In each pole of a 30 A breaker, one conductor joins the line lug to the fixed contact. We also want it to throw the contact arm open by itself at 10 kA, against 8 N of contact force.

Measured from the pole's centre line on the case's back (y to the line end, z forward):
- Contact 5 x 7 x 2: centre y 37, underside z 14.
- Arm: pivot y -12; its current runs back from the contact at z 22.
- Lug: y 64 to 76, opening 8.4 wide, floor z 12; a screw clamps the supply lead in it.
- Case: bed at z 12 from y 53 outward, with a pilot hole at y 57.5 for a 3.5 tapping screw, floor at z 4 from y 10 to 53; the way is 10.6 wide at its narrowest.
- One-piece steel U-core that strengthens the push: y 20 to 26, web z 6.7 to 11.3, slot 11 wide.

Terminals may rise 50 K. Quantity: 12,000 a year.

At 10 kA the contact faces repel each other, but only until they part. To throw the arm open, a conductor beneath it must carry the opposite current. A strap running straight from the lug to the contact would have nothing under the arm, so this one dips to the case's floor, runs to y 14 and doubles back.

Over 23 mm the upper leg pushes with 2x10⁻⁷ x 10,000² x 23/9 = 51 N. The lower leg, 17 from the arm, takes back 27 N. The remaining 24 N act 37.5 from the pivot and give 24 x 37.5/49 = 18 N at the contact, over twice its 8 N.

The legs stand 6 apart, which leaves 0.7 above and below the core's web. The upper leg stops at y 42.5, 6.5 short of the riser, so the 6 mm core can enter there and slide along.

It is stamped and formed from 10 x 2 ETP copper. At the 3.7 screw hole 12.6 mm² remain, so 30 A make 2.4 A/mm². The tongue narrows to 8 to enter the lug.

CAD program (build123d, mm):

```python
"""Line strap. Doubles back under its contact, so that a fault current throws the contact arm open."""

from math import acos, sin, tan
from build123d import *

CASE_FLOOR = 4
STRAP_W = 10
STRAP_T = 2
STRAP_Z = 12
STRAP_TONGUE = 8
STRAP_SCREW_Y = {-1: -60.5, 1: 57.5}
LOOP_Y, LOOP_TIP = (14, 51), 42.5
TERMINAL_Y = 70
TERMINAL = (12, 24)
CUT = Mode.SUBTRACT
THROUGH = 400


def plan(z=0):
    """Sketch in x and y; extrudes toward +z."""
    return Plane.XY.offset(z)


def side(x=0):
    """Sketch in y and z; extrudes toward +x."""
    return Plane.YZ.offset(x)


def outline(corners, mode=Mode.ADD):
    """A polygon; a third number rounds that corner."""
    if sum(a[0] * b[1] - a[1] * b[0] for a, b in zip(corners, corners[1:] + corners[:1])) < 0:
        corners = corners[::-1]
    points, ends, edges = [Vector(c[0], c[1]) for c in corners], [], []
    for k, (corner, p) in enumerate(zip(corners, points)):
        radius = corner[2] if len(corner) > 2 else 0
        if not radius:
            ends.append((p, p))
            continue
        a, b = (points[k - 1] - p).normalized(), (points[(k + 1) % len(points)] - p).normalized()
        half = acos(a.dot(b)) / 2
        ends.append((p + a * radius / tan(half), p + b * radius / tan(half)))
        edges.append(Edge.make_three_point_arc(ends[-1][0], p + (a + b).normalized() * (radius / sin(half) - radius), ends[-1][1]))
    edges += [Edge.make_line(ends[k - 1][1], e[0]) for k, e in enumerate(ends) if (ends[k - 1][1] - e[0]).length > 1e-6]
    face = Face(Wire.combine(edges)[0])
    add(face if face.normal_at().Z > 0 else -face, mode=mode)


def rect(u0, u1, v0, v1, radius=0, mode=Mode.ADD):
    outline([(u0, v0, radius), (u1, v0, radius), (u1, v1, radius), (u0, v1, radius)], mode)


def band(width, v0, v1, radius=0, mode=Mode.ADD, at=(0,)):
    """Rectangles of one width, centred on each u in at."""
    for u in at:
        rect(u - width / 2, u + width / 2, v0, v1, radius, mode)


def discs(d, centres=((0, 0),), mode=Mode.ADD):
    with Locations(*centres):
        Circle(d / 2, mode=mode)


def folded(path, t, radius=None, lift=0):
    """The section of a bent sheet; the metal lies left of the path. With a lift, it is that of a second sheet nested so far left of it."""
    radius = radius or t
    points = [Vector(*p) for p in path]
    ways = [(b - a).normalized() for a, b in zip(points, points[1:])]
    near, far = [], []
    for p, a, b in zip(points, ways[:1] + ways, ways + ways[-1:]):
        turn = a.cross(b).Z
        for face, depth in ((near, lift), (far, lift + t)):
            q = p + Vector(-a.Y - b.Y, a.X + b.X) * depth / (1 + a.dot(b))
            face.append((q.X, q.Y, 0 if abs(turn) < 1e-9 else radius + t - depth if turn > 0 else radius + depth))
    outline(near + far[::-1])


def pierce(reach=THROUGH):
    """Cuts the last sketch through, to both sides."""
    extrude(amount=reach, both=True, mode=CUT)


tongue, top, (turn, riser) = TERMINAL_Y - TERMINAL[0] / 2, STRAP_Z + STRAP_T, LOOP_Y
with BuildPart() as strap:
    with BuildSketch(side()):
        folded([(LOOP_TIP, top), (turn, top), (turn, CASE_FLOOR), (riser, CASE_FLOOR), (riser, STRAP_Z), (tongue - 0.2, STRAP_Z)], STRAP_T)
    extrude(amount=STRAP_W / 2, both=True)
    with BuildSketch(plan(STRAP_Z)):
        band(STRAP_TONGUE, STRAP_SCREW_Y[1], tongue + TERMINAL[0], 1)
    extrude(amount=STRAP_T)
    with BuildSketch(plan(STRAP_Z)):
        discs(3.7, [(0, STRAP_SCREW_Y[1])])
    pierce(STRAP_T)

result = strap.part
```
